A pair of these gears carries 4 N m between two parallel shafts 46 mm apart in a live tool holder, at equal speed, up to 5,000 rpm and both ways, in grease. Each sits on a 16 mm shaft with a 5 mm key, is clamped endwise over 14 mm, and drops into place through a slot of 52 x 20 mm. Tooth flanks can't be ground after hardening. The yearly need is 600.

Equal speed at 46 mm centres means a 46 mm pitch circle on each gear, here 46 teeth of module 1. The tips measure 48 mm and pass the 52 mm slot. Tooth force is 4,000 / 23 = 174 N, so a face of 8 mm is enough.

The remaining 6 mm of clamped length is a hub of 27 mm. It lies well under the 43.5 mm root circle, so the hob can run out over it, and it keeps 2.9 mm of steel outside the keyway's corners. A 0.5 mm fillet joins hub and web.

The teeth are hobbed in 31CrMoV9 and nitrided. Without a quench they keep the form they were cut to, which matters when nothing can correct them later. Bore and end faces are ground, since they set how true the gear runs. Gaps cut 0.03 mm oversize on each gear give 0.06 mm of backlash.

The model, in CadQuery:

```python
"""Spur gear."""

from math import acos, cos, pi, radians, sin, tan
import cadquery as cq

EDGE = 0.5  # chamfers of turned ends and hole mouths
KEY_WIDTH, KEY_IN_HUB = 5, 2.3
SPUR_MODULE, SPUR_TEETH = 1, 46
PRESSURE_ANGLE, BACKLASH = 20, 0.03  # backlash: off each gear's teeth
HUB_FILLET = 0.5
SPUR_FACE = 8
HUB_BORE, HUB_D, HUB_WIDTH = 16, 27, 14


def tooth_gap(module, teeth):
    """The room between two involute teeth, on the +x side of the gear's centre."""
    pitch_r, angle = module * teeth / 2, radians(PRESSURE_ANGLE)

    def involute(r):
        """Half the gap's angle at this radius, and the flank's slope there."""
        roll = acos(min(1, pitch_r * cos(angle) / r))
        half = pi / 2 / teeth + BACKLASH / 2 / pitch_r + tan(roll) - roll - tan(angle) + angle
        return half, half + roll

    # root fillet, tangent to the flat root and to the flank
    fillet_r = 0.35 * module
    root_r = pitch_r - 1.25 * module
    root_x = root_r * cos(involute(root_r)[0])
    start_r = pitch_r - 0.9 * module
    for _ in range(30):
        half, slope = involute(start_r)
        start_r = (root_x + fillet_r * (1 - sin(slope))) / cos(half)
    half, slope = involute(start_r)
    centre_x = root_x + fillet_r
    centre_y = start_r * sin(half) - fillet_r * cos(slope)
    middle = (pi + pi / 2 + slope) / 2
    mid_x = centre_x + fillet_r * cos(middle)
    mid_y = centre_y + fillet_r * sin(middle)

    flank = [(start_r * cos(half), start_r * sin(half))]
    for height in (-0.6, -0.3, 0, 0.4, 0.8, 1.2):
        r = pitch_r + height * module
        half = involute(r)[0]
        flank.append((r * cos(half), r * sin(half)))
    other = [(x, -y) for x, y in flank]
    return (
        cq.Workplane("XY")
        .moveTo(root_x, -centre_y)
        .lineTo(root_x, centre_y)
        .threePointArc((mid_x, mid_y), flank[0])
        .spline(flank[1:], includeCurrent=True)
        .lineTo(*other[-1])
        .spline(other[-2::-1], includeCurrent=True)
        .threePointArc((mid_x, -mid_y), (root_x, -centre_y))
        .close()
    )


gear = (
    cq.Workplane("XY")
    .circle(SPUR_MODULE * (SPUR_TEETH + 2) / 2)
    .extrude(SPUR_FACE)
    .faces(">Z")
    .workplane()
    .circle(HUB_D / 2)
    .extrude(HUB_WIDTH - SPUR_FACE)
)
gear = gear.faces(">Z").edges().chamfer(EDGE)

# bore, chamfered at both mouths
gear = gear.faces(">Z").workplane().hole(HUB_BORE)
gear = gear.edges("%CIRCLE").edges(cq.selectors.RadiusNthSelector(0)).chamfer(EDGE)

# foot of the hub
gear = (
    gear.faces("|Z")
    .faces(">Z[-2]")
    .edges("%CIRCLE")
    .edges(cq.selectors.RadiusNthSelector(0))
    .fillet(HUB_FILLET)
)

# teeth
gap = tooth_gap(SPUR_MODULE, SPUR_TEETH).extrude(SPUR_FACE).val()
gaps = (
    cq.Workplane("XY")
    .polarArray(0, 180 / SPUR_TEETH, 360, SPUR_TEETH)
    .eachpoint(lambda loc: gap.moved(loc))
)
gear = gear.cut(gaps)

# keyway
keyway = cq.Workplane("XY").box(
    HUB_BORE / 2 + KEY_IN_HUB, KEY_WIDTH, HUB_WIDTH, centered=(False, True, False)
)
result = gear.cut(keyway)
```
